A delivery drone's electronics sit under a lid that is screwed to the rim of a plastic canopy. This part keeps rain out of that joint.

- From the lid's centre, one quarter of the lid's edge runs through (132, 40), (122, 120), (120, 240), (116, 328) and (76, 368) mm. It is mirrored both ways, with corners of radius 45.
- The canopy's flat rim is 18 mm wide, measured in from that edge. The underside of the lid's flange is flat for 16 mm.
- Eight M4 screws pass at (±124, 0), (±113, ±180) and (0, ±360). Each has a spacer 7 mm across and 2 mm high, which sets the gap.
- The lid comes off for service. The skins are thin and must not bow between screws.
- 80 a year.

The spacers fix the gap at 2 mm, so the free thickness decides the squeeze. I take 3 mm sheet, which is pressed by a third. Soft EPDM sponge does that with little force, and the thin flange stays flat between screws that are up to about 210 mm apart.

The ring is 15 mm wide. It starts 1 mm inside the lid's edge, so it doesn't show, and ends 2 mm short of the canopy's opening. Holes of 7.2 mm drop over the spacers. They leave 3.4 mm of foam outside and 4.4 mm inside, so the seal is unbroken round each screw.

One closed ring has no joints to leak. It is laser-cut from sheet, since 80 a year don't justify a moulded profile.

The part in CadQuery (millimetres):

```python
"""Lid gasket."""

import cadquery as cq

LID_SCREWS = [(124, 0), (113, 180), (0, 360)]  # one quarter
TOP_OUTLINE = [(132, 40), (122, 120), (120, 240), (116, 328), (76, 368)]
TOP_CORNER = 45
GASKET_T = 3
LID_SPACER_D = 7
LID_FLANGE = 15
UP = (0, 0, 1)
SIDES = (1, -1)


def fourfold(points):
    """Points of one quarter, mirrored in x and y."""
    return list(dict.fromkeys((sx * x, sy * y) for x, y in points for sx in SIDES for sy in SIDES))


def around(quarter, grow=0.0):
    """The whole outline from its first quarter, moved outward by grow."""
    half = quarter + [(-x, y) for x, y in quarter[::-1]]
    ring = [cq.Vector(*p) for p in half + [(-x, -y) for x, y in half]]
    out = []
    for before, corner, after in zip(ring[-1:] + ring, ring, ring[1:] + ring[:1]):
        n1, n2 = ((b - a).normalized().cross(cq.Vector(*UP)) for a, b in ((before, corner), (corner, after)))
        out.append((corner + (n1 + n2) * (grow / (1 + n1.dot(n2)))).toTuple()[:2])
    return out


def rounded(points, radius):
    return cq.Sketch().polygon(points + points[:1]).vertices().fillet(radius).reset()


opening = (
    cq.Workplane("XY")
    .placeSketch(rounded(around(TOP_OUTLINE, -LID_FLANGE - 1), TOP_CORNER - LID_FLANGE))
    .extrude(GASKET_T)
)

gasket = (
    cq.Workplane("XY")
    .placeSketch(rounded(around(TOP_OUTLINE, -1), TOP_CORNER - 1))
    .extrude(GASKET_T)
    .cut(opening)
)

screw_holes = (
    cq.Workplane("XY")
    .pushPoints(fourfold(LID_SCREWS))
    .circle((LID_SPACER_D + 0.2) / 2)
    .extrude(GASKET_T)
)

result = gasket.cut(screw_holes)
```
